- Datum plate of a resin printer: column, window and tray stand on it, motor and projector hang below. Resin may spill on it.
- x from the middle, y from the printer's front, z from the plate's top. The plate fills y 19.05 to 418.1, between front surround and rear panel. Rectangular patterns centre on y 162.
- Side frames, x ±187.4: M6 at y 70, 150, 270, 345.
- Window platform: light opening 204 x 116, M5 on 160 x 140, 6 mm dowels at x ±118, y 122; gas fitting, 15 across, at x 116.2, y 162.
- Tray seat: M5 on 264 x 216.
- Tray magnets: 32 across, on 120 x 208, undersides z −3.2, on seal rings 2 high; each has an M4 screw from below in its middle, and its leads at x +10 from there.
- Column: M6 at x ±25, ±62, y 370 and x ±74, y 328; dowels x ±43, y 370.
- NEMA 23 motor, y 335; a key reaches its coupling screw (x −8.5, z −4.5) from behind.
- Projector posts: M8 on 300 x 120, set in thread locker, which also closes their holes to spilt resin.
- Projector shroud, from below: M4 at x ±50, y 91 and 233.
- Electrics plate, from below: M4 at x 0 and ±160, y 281.
- Leads and hose, in sealing grommets: holes of 31.8 at x ±152, y 322; 12.7 at x −134, y 370 for the heater's mains; 9.5 at x 180, y 56 and x −180, y 38 for the door.
- Jammed lift: 1350 N, 173 apart.
- 300 yearly.

Everything that must stay aligned meets on this plate, above and below. So it is one piece of 6061-T6, milled on both faces to 18 mm, and black anodised because resin is wiped off it.

The worst load is a jammed lift, which pulls the column up and presses the window down: 1350 N x 173 mm = 234 N·m. Across the light opening and the 17 mm hole for the gas fitting, 154 mm of width is left. If all the moment crosses there, 6 x 234,000 / (154 x 18²) = 28 MPa, far below the alloy's yield. The thickness also leaves 6 mm above and below the M6 threads in the side edges.

Column and platform are screwed from below, with sunk heads, and dowels place them. The magnets stand in wells 5.2 deep: 3.2 for the magnet and 2 for its seal ring. A groove 7.5 wide and 7 deep runs from the motor's bore to the rear edge, so that a key reaches the coupling under the column.

The part in CadQuery (millimetres):

```python
"""Deck. The datum of column, window and projector; both sides are faced."""

import cadquery as cq

UP = 1
DOWN = -1
SIDES = (-1, 1)


def pair(x, *rows):
    """Places at -x and +x in each row."""
    return [(s * x, v) for v in rows for s in SIDES]


def four(a, b, at=(0, 0)):
    """The corners of a rectangle a x b."""
    return [(at[0] + s * a / 2, at[1] + t * b / 2) for t in SIDES for s in SIDES]


PITCH = {3: 0.5, 4: 0.7, 5: 0.8, 6: 1, 8: 1.25, 10: 1.5}
CLEAR = {3: 3.4, 4: 4.5, 5: 5.5, 6: 6.6, 8: 9, 10: 11}
CBORE = {3: (6.2, 3.5), 4: (8, 4.5), 5: (9.5, 5.5), 6: (11, 6.5)}
PRESS = 0.02  # a pressed pin's hole is reamed so much under
WIDTH = 404
DEPTH = 420
SKIN = 1.9
SIDE_T = 12.7
OUTER = WIDTH / 2 - SKIN
INNER = OUTER - SIDE_T
REAR = DEPTH - SKIN
FRONT_T = 19.05
DECK_T = 18
DECK_SCREWS_Y = (70, 150, 270, 345)
CABLE_HOLES, CABLE_HOLE_D = pair(152, 322), 31.8
HEATER_LEAD = (-134, 370)
LEAD_HOLE_D = 12.7
DOOR_LEADS, STRAP_LEAD, DOOR_HOLE_D = (180, 56), (-180, 38), 9.5
BUILD_Y = 162
SEAT_T = 18.8
BEAM_W = 204
BEAM_D = 116
GAS_PORT_X = 116.2
FITTING_HOLE = 17
BEAM_R = 8
MAGNET_SEAT = 32.5
MAGNET_H = 22
MAGNET_LEAD = 10
MAGNET_RIDE = 2
MAGNET_WELL = MAGNET_H + MAGNET_RIDE - SEAT_T
TRAY_MAGNETS = four(120, 208)
SEAT_SCREWS, PLATFORM_SCREWS, PLATFORM_DOWELS = four(264, 216), four(160, 140), pair(118, -40)
SCREW_Y = 335
COLUMN_SCREWS, COLUMN_DOWELS = [*pair(25, 35), *pair(62, 35), *pair(74, -7)], pair(43, 35)
MOTOR_HOLES, MOTOR_SEAT, HUB_SCREWS = four(47.14, 47.14), 38.15, [(8.5, 5.5), (8.5, 24.5)]
KEY_WAY, KEY_GROOVE = 7.5, 7  # from the rear, a key reaches the coupling's lower screw along this groove, and the upper one through the column
POSTS = four(300, 120)
SHROUD_SCREWS = pair(50, -71)
PANEL_Y = 298
PANEL_SCREWS = [(x, PANEL_Y - 17) for x in (-160, 0, 160)]

TOP = cq.Workplane("XY")
BOTTOM = cq.Workplane("XY", origin=(0, 0, -DECK_T))


def drill(body, face, points, way, d, depth):
    return body.copyWorkplane(face).pushPoints(points).circle(d / 2).cutBlind(way * depth)


def tap(body, face, points, way, d, depth):
    """A blind thread; the drill goes three pitches deeper."""
    body = drill(body, face, points, way, d, depth)
    return drill(body, face, points, way, d - PITCH[d], depth + 3 * PITCH[d])


def counterbore(body, points, d):
    """A clearance hole through the deck, with the screw's head in the underside."""
    body = drill(body, BOTTOM, points, UP, CLEAR[d], DECK_T)
    return drill(body, BOTTOM, points, UP, *CBORE[d])


def about(centre, places):
    return [(centre[0] + u, centre[1] + v) for u, v in places]


field, axis = (0, BUILD_Y), (0, SCREW_Y)

deck = cq.Workplane("XY", origin=(0, FRONT_T, -DECK_T)).box(
    2 * INNER, REAR - FRONT_T, DECK_T, centered=(True, False, False)
)
beam = (
    cq.Workplane("XY", origin=(0, BUILD_Y, -DECK_T))
    .box(BEAM_W, BEAM_D, DECK_T, centered=(True, True, False))
    .edges("|Z")
    .fillet(BEAM_R)
)
deck = deck.cut(beam)

for s in SIDES:
    side = cq.Workplane("YZ", origin=(s * INNER, 0, 0))
    deck = tap(deck, side, [(y, -DECK_T / 2) for y in DECK_SCREWS_Y], -s, 6, 16)

deck = counterbore(deck, about(field, PLATFORM_SCREWS), 5)
deck = drill(deck, TOP, about(field, PLATFORM_DOWELS) + about(axis, COLUMN_DOWELS), DOWN, 6 - PRESS, 8)
deck = tap(deck, TOP, about(field, SEAT_SCREWS), DOWN, 5, 13)
deck = drill(deck, TOP, [(GAS_PORT_X, BUILD_Y)], DOWN, FITTING_HOLE, DECK_T)
deck = drill(deck, TOP, about(field, TRAY_MAGNETS), DOWN, MAGNET_SEAT, MAGNET_WELL)
deck = counterbore(deck, about(field, TRAY_MAGNETS), 4)
magnet_leads = [(x + MAGNET_LEAD, y) for x, y in TRAY_MAGNETS]
deck = drill(deck, TOP, about(field, magnet_leads), DOWN, 6.5, DECK_T)  # for the leads, inside the O-rings
deck = drill(deck, TOP, about(field, POSTS), DOWN, 8, DECK_T)
deck = counterbore(deck, about(axis, COLUMN_SCREWS), 6)
deck = drill(deck, TOP, [axis], DOWN, MOTOR_SEAT, DECK_T)  # NEMA 23 spigot

key_x = -HUB_SCREWS[0][0]
groove = cq.Workplane("XY", origin=(key_x, SCREW_Y, -KEY_GROOVE)).box(
    KEY_WAY, REAR - SCREW_Y, KEY_GROOVE, centered=(True, False, False)
)
deck = deck.cut(groove)

deck = tap(deck, BOTTOM, about(axis, MOTOR_HOLES) + PANEL_SCREWS, UP, 4, 12)
deck = tap(deck, BOTTOM, about(field, [(x, s * y) for s in SIDES for x, y in SHROUD_SCREWS]), UP, 4, 9)
deck = drill(deck, TOP, CABLE_HOLES, DOWN, CABLE_HOLE_D, DECK_T)
deck = drill(deck, TOP, [DOOR_LEADS, STRAP_LEAD], DOWN, DOOR_HOLE_D, DECK_T)
deck = drill(deck, TOP, [HEATER_LEAD], DOWN, LEAD_HOLE_D, DECK_T)  # mains stays apart from the other leads

result = deck
```
